Some electronics of a survey drone are built up on the bench and go into the fuselage as one unit. This part carries them, and the power board that is fitted afterwards. Datum: x from the nose tip, y from the centreline.

- It is glued on two frames at x 345 and 410, with flats 58 mm wide and a 3 mm peg, 2.2 mm high, on each.
- Power board, 62 × 56 mm, centred at x 353: four holes 54 × 48 apart for M2.5 screws. It comes out for service.
- Flight controller, 44 × 38 mm and 22 g, centred at x 409: four holes 30.5 mm square, on rubber grommets with 2.2 mm tapping screws.
- An upright heat-sink plate, inner face at y −28, with 2.2 mm screws at x 390 and 442, 32 mm above the belly. The frames' flats are 24 above it. With its controller it weighs 21 g.
- Radio receiver, 11 × 18 mm, taped down at x 439, y 16.
- Hard landing: 10 g. Plugs are pulled upward by hand.
- 25 a year.

Everything here is fitted from above or from the side, so one flat PETG print with its posts upward needs no supports. The plate is 125 × 56 × 2.4 mm.

Posts 5 mm high leave room for the solder joints under both boards. The power board's posts are 7.5 mm across and take melted-in M2.5 inserts, because that board comes out again. The controller's are 6 mm across with 1.8 mm holes, as tapping screws are enough for 22 g: 2.2 N at 10 g. A plug pulled off by hand asks more, some 20 N, but even one of the four screws holds that.

Two lugs, 6 mm wide and 7 deep, rise 11 mm from the underside at the edge and give the heat-sink plate's screws their full length of thread.

A round 3.3 mm hole fits the front peg. The rear one has a slot 4.4 mm long, so a small error in peg spacing does not stop the plate going down. Four windows save mass. The last lies 3 mm off centre, which keeps its edge 3 mm from the receiver.

CAD program (FreeCAD, mm):

```python
"""Controller plate. x and y are the brief's; z = 0 is the plate's underside, 24 above the belly."""

import FreeCAD as App
import Part
from FreeCAD import Vector

PLAY = 0.3  # between printed pieces that slide
PILOT = 1.7  # for the 2.2 screws
DECK_Z = 24
DECK_W = 56
DECK_T = 2.4
PLATE_X, POST_H = (321, 446), 5
PLATE_WINDOWS = [(333, 0, 14, 36), (368, 0, 34, 36), (397, 0, 14, 18), (428, -3, 24, 14)]  # x, y, length, width
BOARD_X = 353
BOARD_HOLES = (54, 48)
CONTROLLER_X = 409
CONTROLLER_HOLES = 30.5
BOARD_POSTS = [(BOARD_X + i * BOARD_HOLES[0] / 2, j * BOARD_HOLES[1] / 2) for i in (-1, 1) for j in (-1, 1)]
CONTROLLER_POSTS = [(CONTROLLER_X + i * CONTROLLER_HOLES / 2, j * CONTROLLER_HOLES / 2) for i in (-1, 1) for j in (-1, 1)]
BOARD_INSERT = (2.5, 3.5)  # thread, and outside under the knurl, which is the hole's size
COOLER_AT = Vector(416, -DECK_W / 2, 47)
COOLER_LUG = (6, 7)
COOLER_HOLES = [(-26, 15), (26, 15)]
PEG_D = 3
PEG_SLOT = PEG_D + 1.4
MAIN_SPAR = (10, 8, 800, 345, 83)
REAR_SPAR = (8, 6, 600, 410, 81)


def rounded(x, y, length, width, r):
    """A plate of the deck's thickness about x, y, with its upright edges rounded."""
    box = Part.makeBox(length, width, DECK_T, Vector(x - length / 2, y - width / 2, 0))
    return box.makeFillet(r, [e for e in box.Edges if e.BoundBox.ZLength > DECK_T / 2])


def slot(x, y, length, width):
    """A round-ended slot along x, through the deck's thickness."""
    r = width / 2
    a, b = x - length / 2 + r, x + length / 2 - r
    wire = Part.Wire([
        Part.LineSegment(Vector(a, y - r, 0), Vector(b, y - r, 0)).toShape(),
        Part.Arc(Vector(b, y - r, 0), Vector(b + r, y, 0), Vector(b, y + r, 0)).toShape(),
        Part.LineSegment(Vector(b, y + r, 0), Vector(a, y + r, 0)).toShape(),
        Part.Arc(Vector(a, y + r, 0), Vector(a - r, y, 0), Vector(a, y - r, 0)).toShape(),
    ])
    return Part.Face(wire).extrude(Vector(0, 0, DECK_T))


# on the heat-sink plate's inner face, x aft and y down
COOLER_SCREWS = [COOLER_AT + Vector(x, 0, -y) for x, y in COOLER_HOLES]

plate = rounded(sum(PLATE_X) / 2, 0, PLATE_X[1] - PLATE_X[0], DECK_W, 3)
solids = []
holes = [rounded(x, y, length, width, 3) for x, y, length, width in PLATE_WINDOWS]
holes.append(Part.makeCylinder(PEG_D / 2 + 0.15, DECK_T, Vector(MAIN_SPAR[3], 0, 0)))
holes.append(slot(REAR_SPAR[3], 0, PEG_SLOT, PEG_D + PLAY))

for posts, r, d in ((BOARD_POSTS, BOARD_INSERT[1] / 2 + 2, BOARD_INSERT[1]), (CONTROLLER_POSTS, 3, PILOT + 0.1)):
    for x, y in posts:
        solids.append(Part.makeCylinder(r, POST_H, Vector(x, y, DECK_T)))
        holes.append(Part.makeCylinder(d / 2, DECK_T + POST_H, Vector(x, y, 0)))

for x, y, z in (tuple(at - Vector(0, 0, DECK_Z)) for at in COOLER_SCREWS):  # lugs for the cooling plate
    solids.append(Part.makeBox(COOLER_LUG[0], COOLER_LUG[1], z + COOLER_LUG[0] / 2, Vector(x - COOLER_LUG[0] / 2, y, 0)))
    holes.append(Part.makeCylinder((PILOT + 0.1) / 2, COOLER_LUG[1], Vector(x, y, z), Vector(0, 1, 0)))

result = plate.multiFuse(solids).cut(holes).removeSplitter()
Part.show(result)
```
